- Closes the shaft end of a servo motor, carries the front bearing and bolts the motor to its machine. 10,000 a year.
- Datum: mounting face and shaft axis; depths run into the motor.
- Machine: pilot 80 j6, 2.8 high; four 7 mm holes on a 100 circle. At most 100 wide.
- Bearing 17 × 47 × 14, its face at depth 6.4, held by a 47 bore circlip (groove 49.5 × 1.85). A 7 wide shaft seal must fit ahead of it.
- Housing: ends at depth 9.9, bore 81, free to depth 20.9; sealed by an O-ring of 1.5 cord. The winding starts at depth 24.
- Four M4 × 85 cap screws (heads 7 × 4) on a 93.5 circle, 15° clockwise from the mounting holes as seen from the shaft end, reach threads at depth 83 to 91.7. Heads stay below the mounting face.
- Load: 913 N radial on the bearing; 3.61 N m.

The bearing's 913 N has to pass from a 47 mm bore to a wide square plate, with little metal between. I die cast it in A380 and machine the pilot, bearing bore, spigot and faces.

Solid metal between hub and pilot would cast badly, so four pockets go in from the front, between radii 26 and 37, down to depth 17. They leave a 3 mm floor. Cores from behind hollow the spokes between them.

The hub starts at radius 26, which would leave only 1.25 mm outside the circlip groove. It therefore steps out to 28.2 at depth 1.4, ahead of the groove, for about 3.5 mm.

The plate is 9.9 thick. Cast notches seat the screw heads at depth 5.5: they stay 1.5 below the mounting face, keep 4.4 of metal under them, and give 7.5 of thread. The 80.97 spigot reaches depth 20 and carries the O-ring in a groove 2 wide.

The model, in build123d:

```python
"""Front flange."""

import math
from functools import cache
from build123d import *

STOCK = 0.5  # machining stock on the castings
GATE_STOCK = 0.8  # stock on their parting faces, which takes the gate
DRAFT = 1.5  # outside, degrees
CORE_DRAFT = 2.5  # inside, degrees
LEAD_IN = 0.5
M4_CLEAR = 4.5
FLANGE, FLANGE_T, FLANGE_R = 89, 9.9, 5.5
BOLT_CIRCLE, BOLT_HOLE = 100, 7  # IEC 72-1, FF100
PILOT_D, PILOT_H = 80, 2.8  # IEC 72-1, j6
HUB_R, HUB_SUNK = 26, 0.4
HUB_STEP_R, HUB_STEP_AT = 28.2, 1.4
POCKET_R, POCKET_FLOOR, POCKET_HALF_ANGLE, POCKET_DRAFT = 37, 17, 35.5, 2
POCKET_DEEP_ANGLE = 28.5  # below the hub's step the pockets stop short of the ejector bosses
EJECTOR_D, EJECTOR_SUNK, EJECTOR_BOSS_D, EJECTOR_CIRCLE, EJECTOR_ANGLE = 6, 0.3, 7.5, 68, 33
NOTCH_R, NOTCH_DEPTH, NOTCH_SLANT, NOTCH_BLEND = 4, 5.5, 47, 2.5
TIE_CIRCLE = 93.5
TIE_ANGLE = 60
CUP_END, HUB_END, HUB_BACK_R, SHOULDER_D = 20, 23, 27.5, 41
SPOKE_CORE_W, SPOKE_CORE_R, SPOKE_CORE_ARC, SPOKE_CORE_DEPTH = 8, 33, 11, 19
RECESS_W, RECESS_DEPTH, RECESS_EYE_D, RECESS_EYE_R = 2.2, 3.4, 5.8, 45.4  # in the plate's back
GROOVE_W = 2
GROOVE_DEPTH = 1.2
GROOVE_AT = 2
FRONT_BEARING, FRONT_BEARING_AT = (17, 47, 14, 26.2, 37.4, 8.7, 7), 6.4  # 6303
CLIP_GROOVE_D = 49.5
CLIP_GROOVE_W = 1.85
FRONT_SPIGOT_D = 81
SPIGOT_PLAY = 0.03


def polar(radius, angle):
    return radius * math.cos(math.radians(angle)), radius * math.sin(math.radians(angle))


def lean(length, angle):
    return length * math.tan(math.radians(angle))


def outline(points, plane=Plane.XY):
    """A closed outline through (x, y) or (x, y, corner radius)."""
    with BuildSketch(plane) as shape:
        Polygon(*[p[:2] for p in points], align=None)
        for x, y, radius in (p for p in points if len(p) == 3 and p[2]):
            fillet(shape.vertices().sort_by_distance((x, y, 0))[0], radius)
    return shape.sketch


def half_section(*points):
    """The section of a round piece through (radius, z)."""
    return outline(points, Plane.XZ)


def tube_section(bore, outside, start, end):
    return half_section((bore / 2, start), (outside / 2, start), (outside / 2, end), (bore / 2, end))


TIES = [polar(TIE_CIRCLE / 2, TIE_ANGLE + 90 * k) for k in range(4)]
BOLTS = [polar(BOLT_CIRCLE / 2, 45 + 90 * k) for k in range(4)]
FRONT_BEARING_END = FRONT_BEARING_AT + FRONT_BEARING[2]


def spigot_groove(diameter, start):
    return tube_section(diameter - 2 * GROOVE_DEPTH, diameter + 1, start, start + GROOVE_W)


@cache
def spoke_core():  # the spokes between the pockets are cored from behind
    with BuildPart() as core:
        with BuildSketch(Plane.XY.offset(CUP_END)):
            SlotArc(CenterArc((0, 0), SPOKE_CORE_R, 45 - SPOKE_CORE_ARC / 2, SPOKE_CORE_ARC, mode=Mode.PRIVATE), SPOKE_CORE_W)
        extrude(amount=SPOKE_CORE_DEPTH, dir=(0, 0, -1), taper=CORE_DRAFT)
        fillet(core.edges().group_by(Axis.Z)[0], 1)
    return core.part


@cache
def front_flange_recess():  # under the housing's end, it keeps the plate's wall even
    back, root, draft = FLANGE_T + GATE_STOCK, FRONT_SPIGOT_D / 2 + STOCK + 0.1, lean(RECESS_DEPTH, CORE_DRAFT)
    with BuildPart() as recess:
        revolve(half_section((root, back), (root + draft, back - RECESS_DEPTH, 0.6), (root + RECESS_W - draft, back - RECESS_DEPTH, 0.6), (root + RECESS_W, back)))
        with Locations((0, 0, back)), PolarLocations(RECESS_EYE_R, 4, 90 - TIE_ANGLE):
            Cone(RECESS_EYE_D / 2 - 2 * draft, RECESS_EYE_D / 2, 2 * RECESS_DEPTH, align=(Align.CENTER, Align.CENTER, Align.MAX))
    return recess.part


@cache
def front_flange_casting():
    front, back, bore = -PILOT_H - STOCK, FLANGE_T + GATE_STOCK, FRONT_BEARING[1] / 2 - STOCK
    mouth = front - STOCK
    close = lean(POCKET_FLOOR - mouth, POCKET_DRAFT)
    with BuildPart() as pocket_core:
        revolve(half_section((HUB_R, mouth), (POCKET_R, mouth), (POCKET_R - close, POCKET_FLOOR, 1), (HUB_STEP_R + close, POCKET_FLOOR, 0.6), (HUB_STEP_R, HUB_STEP_AT, 0.6),
                             (HUB_R + close / 3, HUB_STEP_AT, 0.6)))
        with BuildSketch(Plane.XY.offset(mouth)):
            Polygon((0, 0), polar(FLANGE, 180 - POCKET_HALF_ANGLE), polar(FLANGE, 180 + POCKET_HALF_ANGLE), align=None)
        extrude(amount=CUP_END - mouth, taper=POCKET_DRAFT, mode=Mode.INTERSECT)
        for side in (1, -1):
            web = [polar(radius, 180 + side * angle) for radius, angle in ((HUB_R, POCKET_DEEP_ANGLE), (EJECTOR_CIRCLE / 2, POCKET_DEEP_ANGLE), (EJECTOR_CIRCLE / 2, 45), (HUB_R, 45))]
            extrude(outline(web[::side], Plane.XY.offset(HUB_STEP_AT - 0.8)), CUP_END, dir=(0, 0, 1), taper=-POCKET_DRAFT, mode=Mode.SUBTRACT)
        with Locations(*[Rot(0, 0, 180 + side * EJECTOR_ANGLE) * Pos(EJECTOR_CIRCLE / 2, 0, mouth) for side in (1, -1)]):
            Cone(EJECTOR_BOSS_D / 2, EJECTOR_BOSS_D / 2 + close, CUP_END - mouth, align=(Align.CENTER, Align.CENTER, Align.MIN), mode=Mode.SUBTRACT)
    # each screw notch is square to the edge on the corner's side, and slants on the other
    x, y = TIES[0]
    tip, top = y - NOTCH_R * math.tan(math.radians((90 + NOTCH_SLANT) / 2)), FLANGE / 2 + 2
    notch = [(x + NOTCH_R, tip, NOTCH_R), (x + NOTCH_R, top), (x + NOTCH_R - lean(top - tip, 90 - NOTCH_SLANT), top)]
    with BuildPart() as notch_core:
        extrude(outline(notch, Plane.XY.offset(-STOCK)), NOTCH_DEPTH + STOCK, dir=(0, 0, 1), taper=POCKET_DRAFT)
    with BuildPart() as casting:
        with BuildSketch(Plane.XY.offset(back)):
            RectangleRounded(FLANGE, FLANGE, FLANGE_R)
        extrude(amount=-back - STOCK, taper=DRAFT)
        with PolarLocations(0, 4):
            add(notch_core.part, mode=Mode.SUBTRACT)
        mouths = casting.edges().filter_by(lambda e: abs(e.length - NOTCH_DEPTH - STOCK) < 0.1 and max(abs(e.center().X), abs(e.center().Y)) > FLANGE / 2 - 0.5)
        fillet(mouths, NOTCH_BLEND)
        pilot, spigot = PILOT_D / 2 + STOCK, FRONT_SPIGOT_D / 2 + STOCK
        revolve(half_section((0, front), (pilot - 0.15, front), (pilot, -STOCK, 0.6), (pilot + 1.2, -STOCK), (spigot + 0.1, back), (spigot - 0.1, CUP_END), (HUB_BACK_R + 0.2, CUP_END, 1),
                             (HUB_BACK_R, HUB_END, 1), (0, HUB_END)))
        revolve(half_section((0, front), (bore + 0.25, front), (bore - 0.3, FRONT_BEARING_END - STOCK, 0.6), (SHOULDER_D / 2 - STOCK, FRONT_BEARING_END - STOCK),
                             (SHOULDER_D / 2 - STOCK - 0.2, HUB_END), (0, HUB_END)), mode=Mode.SUBTRACT)
        with PolarLocations(0, 4):
            add(pocket_core.part, mode=Mode.SUBTRACT)
        with Locations(*[(*polar(EJECTOR_CIRCLE / 2, 90 * k + side * EJECTOR_ANGLE), front) for k in range(4) for side in (1, -1)]):
            Cone(EJECTOR_D / 2 + 0.1, EJECTOR_D / 2, STOCK + EJECTOR_SUNK, align=(Align.CENTER, Align.CENTER, Align.MIN), mode=Mode.SUBTRACT)
        with PolarLocations(0, 4):
            add(spoke_core(), mode=Mode.SUBTRACT)
        add(front_flange_recess(), mode=Mode.SUBTRACT)
        with Locations(*[(x, y, back) for x, y in BOLTS]):  # cored for the drill
            Cone(BOLT_HOLE / 2 - 0.3, BOLT_HOLE / 2 - 0.3 - lean(back + STOCK, CORE_DRAFT), back + STOCK, align=(Align.CENTER, Align.CENTER, Align.MAX), mode=Mode.SUBTRACT)
    return casting.part


FLANGE_FACE = [(FRONT_BEARING[1] / 2, HUB_SUNK - PILOT_H), (HUB_R, HUB_SUNK - PILOT_H), (HUB_R + HUB_SUNK, -PILOT_H), (PILOT_D / 2 - LEAD_IN, -PILOT_H),
               (PILOT_D / 2, LEAD_IN - PILOT_H), (PILOT_D / 2, 0), (FLANGE, 0)]
FLANGE_BORE = [(FRONT_BEARING[1] / 2 + LEAD_IN, HUB_SUNK - PILOT_H), (FRONT_BEARING[1] / 2, HUB_SUNK - PILOT_H + LEAD_IN), (FRONT_BEARING[1] / 2, FRONT_BEARING_END),
               (SHOULDER_D / 2, FRONT_BEARING_END), (SHOULDER_D / 2, HUB_END)]
FRONT_SPIGOT = FRONT_SPIGOT_D - SPIGOT_PLAY
FLANGE_BACK = [(FRONT_SPIGOT / 2 - LEAD_IN, CUP_END), (FRONT_SPIGOT / 2, CUP_END - 2 * LEAD_IN), (FRONT_SPIGOT / 2, FLANGE_T), (FLANGE, FLANGE_T)]

with BuildPart() as flange:
    add(front_flange_casting())
    revolve(half_section((0, HUB_SUNK - PILOT_H), *FLANGE_FACE[1:], (FLANGE, -FLANGE_T), (0, -FLANGE_T)), mode=Mode.SUBTRACT)  # mounting face and pilot
    revolve(half_section((0, HUB_SUNK - PILOT_H), *FLANGE_BORE, (0, HUB_END)), mode=Mode.SUBTRACT)  # seats of shaft seal and bearing
    revolve(tube_section(FRONT_BEARING[1] - 1, CLIP_GROOVE_D, FRONT_BEARING_AT - CLIP_GROOVE_W, FRONT_BEARING_AT), mode=Mode.SUBTRACT)
    revolve(half_section(*FLANGE_BACK, (FLANGE, CUP_END)), mode=Mode.SUBTRACT)  # spigot
    revolve(spigot_groove(FRONT_SPIGOT_D, FLANGE_T + GROOVE_AT), mode=Mode.SUBTRACT)
    with Locations(*[(x, y, FLANGE_T) for x, y in BOLTS]):
        Hole(BOLT_HOLE / 2)
    with Locations(*[(x, y, FLANGE_T) for x, y in TIES]):
        Hole(M4_CLEAR / 2)

result = flange.part
```
